- The arm of a quadcopter. It carries a motor at its outer end and the motor's three 3 mm wires inside.
- Datum: the craft's centre, x outward along the arm's axis.
- Root: clamped between two flat plates 22 mm apart, which end at x = 129, by vertical bolts: M4 at 72 and M5 at 111. Bushes inside will take the clamping.
- Tip: a motor plate above and a clamp plate below, with vertical M3 bolts at 248 and 279.5. A level 6 mm cross bar passes at 289, 4 mm below the axis.
- Motor thrust: 55 N upward at x = 295.
- The wires come from a controller on the right side, seen looking outward, that ends at 117. They turn upward at 310.
- Room: from x = 52 to 305.
- The shop can't cut carbon fibre. 2,000 a year; light weight matters.

An arm that bends upward and must also hide wires calls for a closed, hollow section. I use 22 mm square phenolic tube with a 1.5 mm wall, sawn to 244 mm and milled. The flat faces seat directly on the plates.

The worst section is the M5 hole: 55 N × 184 mm = 10.1 N m, about 17 MPa on the net section. Stiffness is the weaker side, with roughly 2 mm of bend at the motor.

The tube runs from x = 54 to 298. That puts its end 3 mm beyond the thrust line and leaves 12 mm for the wires to turn upward.

The wire entry is a 24 x 12 mm window at x = 136 in the right wall. It is centred on the axis, where bending stress is lowest, and costs under 3% of the section's stiffness. Its corners have a 3 mm radius.

Bolt holes are 4.3, 5.3 and 3.2 mm. The cross hole is 6.1 mm, close on its bar.

CAD program (build123d, mm):

```python
"""Right-entry tube."""

from build123d import *

BOTH = (1, -1)
M3_CLEAR = 3.2
M4_CLEAR = 4.3
M5_CLEAR = 5.3
TUBE, TUBE_CORNER = 22, 2
TUBE_WALL = 1.5
TUBE_START, TUBE_END = 54, 298
INNER_BOLT_X, OUTER_BOLT_X, TIP_BOLT_X = 72, 111, 248
SEAT_BOLT_X = 279.5  # clamps the motor plate to the tube under the motor
WIRE_ENTRY_X, WIRE_ENTRY, WIRE_ENTRY_CORNER = 136, (24, 12), 3
ARM_Z = 37
STANDOFF_D = 6
TUBE_BORE = TUBE - 2 * TUBE_WALL
CROSS_HOLE = STANDOFF_D + 0.1
TUBE_PIN = (289, 33)


def make_arm_tube(hand):
    with BuildPart() as tube:
        with BuildSketch(Plane.YZ.offset(TUBE_START)):
            RectangleRounded(TUBE, TUBE, TUBE_CORNER)
            RectangleRounded(TUBE_BORE, TUBE_BORE, TUBE_CORNER - TUBE_WALL, mode=Mode.SUBTRACT)
        extrude(amount=TUBE_END - TUBE_START)
        for x, d in ((INNER_BOLT_X, M4_CLEAR), (OUTER_BOLT_X, M5_CLEAR), (TIP_BOLT_X, M3_CLEAR), (SEAT_BOLT_X, M3_CLEAR)):
            with Locations((x, 0)):
                Cylinder(d / 2, TUBE, mode=Mode.SUBTRACT)
        with Locations((TUBE_PIN[0], 0, TUBE_PIN[1] - ARM_Z)):
            Cylinder(CROSS_HOLE / 2, TUBE, rotation=(90, 0, 0), mode=Mode.SUBTRACT)
        with BuildSketch(Plane.XZ):  # the phase wires come in here, and leave by the open tip
            with Locations((WIRE_ENTRY_X, 0)):
                RectangleRounded(*WIRE_ENTRY, WIRE_ENTRY_CORNER)
        extrude(amount=TUBE, mode=Mode.SUBTRACT)
        if hand < 0:
            mirror(about=Plane.XZ, mode=Mode.REPLACE)
    return tube.part


result = [make_arm_tube(h) for h in BOTH if h == 1][0]
```
